A few millilitres of spilt isopropanol or PGMEA must be enough to trip the leak sensor in a pump cabinet, so the 2 mm stainless sump needs a small pocket, 60 a year, that fills before liquid reaches the drain's lip. The pocket sits in a 30.2 mm hole in the sump, which slopes 1 degree, and an upright sensor 10 mm in diameter hangs on its axis with the tip 18 mm below the sump's upper face. A foot plate lies 55 mm below that face, and in a flood the liquid can stand 112 mm above the face.

The pocket must collect a little liquid round the sensor's tip and never leak itself. I turn it as a cup from 304 bar: with wall and floor in one piece, the only joint is the weld at the rim. The rim is set level with the sump's upper face, so liquid runs in without a step.

The outside is 30 mm, to fit the hole. Walls and floor are 2 mm, the same as the sump, so the weld heats both alike. The 26 mm bore leaves nearly 8 mm round the sensor, enough to allow for the slope.

The bore is 26 mm deep, which puts the floor 8 mm below the tip. About 531 mm² × 8 mm = 4 mL therefore reaches the sensor, and the full cup holds 14 mL. At 28 mm overall it stays well clear of the foot plate.

The part in OpenSCAD (millimetres):

```openscad
// Leak well.

$fn = 96;

SHEET = 2;
LEAK_WELL_D = 30;
LEAK_WELL_H = 28;
eps = 0.01;

difference() {
    translate([0, 0, -LEAK_WELL_H])
        cylinder(d = LEAK_WELL_D, h = LEAK_WELL_H);
    translate([0, 0, -(LEAK_WELL_H - SHEET)])
        cylinder(d = LEAK_WELL_D - 2 * SHEET, h = LEAK_WELL_H - SHEET + eps);
}
```
